A robot's swing ends when a lug tips a small steel dog against its base. Please design the pin on which this dog rocks.

Measure from the inner face of the cable duct, where the pin goes in. The duct's wall has a reamed 25 mm hole from 0 to 32 mm. The dog, 25 mm thick with a reamed 25 mm hole, sits from 33 to 58. A cheek with the same 25 mm hole follows from 59 to 85. The far side of the cheek can't be reached.

The dog must swing freely by 45° each way under its own weight, without oil. In a crash it can press on the pin with up to 280 kN, square to it, before it yields itself. Our customer's fitters then change the dog in the hall, so the pin must come out from the duct's side. We need 400 a year.

The load crosses two gaps, so the pin is in double shear: at 30 mm, 280 kN / (2 × 707 mm²) = 198 MPa. Heat-treated 42CrMo4 would bear that. The pin is turned from bar and then ground, since one end must be tight and the rest free.

Bending asks more than shear, and it sets the pin's size and steel. With 25 mm of bearing on either side of the dog, 280 kN × (25 + 2 × 25) mm / 8 = 2.6 kN m, which is 1,710 MPa in a 25 mm pin, and 42CrMo4 yields at 750 MPa. Such a pin would bend before the dog yields, and could then jam in the cheek. So the pin is 30 mm thick, which brings the stress down to 990 MPa, and its steel is 30CrNiMo8, heat-treated to a yield point of 1,050 MPa. Even with 5% more for the two 1 mm gaps, the stress stays below that.

The three holes must grow with the pin. The base's designer is asked to ream those in the duct's wall and the cheek to 30 mm instead of 25, and the dog's designer to do the same in the dog.

The first 24 mm under the head are 30.03 mm across and press into the duct's wall. The other 60 mm are 29.94, so the dog turns freely and the tip slides into the cheek without force. With only one tight end, the pin goes in and comes out from one side.

A head of 37 × 4 mm sets the depth. The tip ends 1 mm short of the cheek's far face, so the cheek bears on it almost over its whole length. An M8 thread in the head takes a puller, because nobody can knock the pin out from behind.

CAD program (CadQuery, mm):

```python
"""Dog pin. z = 0 is the duct's inner face, under the head; the pin runs from there toward -z, so the brief's depths are negative here."""

import math
import cadquery as cq

LEAD = 1  # lead-in chamfer
TIGHT = 0.03
PITCH = {3: 0.5, 4: 0.7, 5: 0.8, 6: 1, 8: 1.25, 10: 1.5, 12: 1.75, 16: 2, 20: 2.5}
DUCT_FRONT = -372
DOG_Z = 232
DOG_PIN_D = 30  # of 30CrNiMo8; at 25 it would bend before the dog yields
CHEEK_X = (-327, -305)
RUNNING = 0.06

DOG_PIVOT = (DUCT_FRONT - 18, 0, DOG_Z)

end = DOG_PIVOT[0] - CHEEK_X[1] + 1
top = 4
r_run = (DOG_PIN_D - RUNNING) / 2
r_tight = (DOG_PIN_D + TIGHT) / 2  # tight in the duct's wall
r_head = (DOG_PIN_D + 7) / 2

pin = (
    cq.Workplane("XZ")
    .polyline([
        (0, end),
        (r_run - LEAD, end),
        (r_run, end + LEAD),
        (r_run, -24),
        (r_tight, -24),
        (r_tight, 0),
        (r_head - LEAD, 0),
        (r_head, LEAD),
        (r_head, top - LEAD),
        (r_head - LEAD, top),
        (0, top),
    ])
    .close()
    .revolve(360, (0, 0), (0, 1))
)

# puller thread
d, depth = 8, 12
drill_r = round(d - PITCH[d] + 0.01, 1) / 2
drill_depth = depth + 2.5 * PITCH[d]
tip = drill_r * math.tan(math.radians(20))

puller_thread = (
    cq.Workplane("XZ", origin=(0, 0, top))
    .polyline([
        (0, 0.2),
        (d / 2, 0.2),
        (d / 2, -depth),
        (drill_r, -depth),
        (drill_r, -drill_depth),
        (0, -drill_depth - tip),
    ])
    .close()
    .revolve(360, (0, 0), (0, 1))
)

result = pin.cut(puller_thread)
```
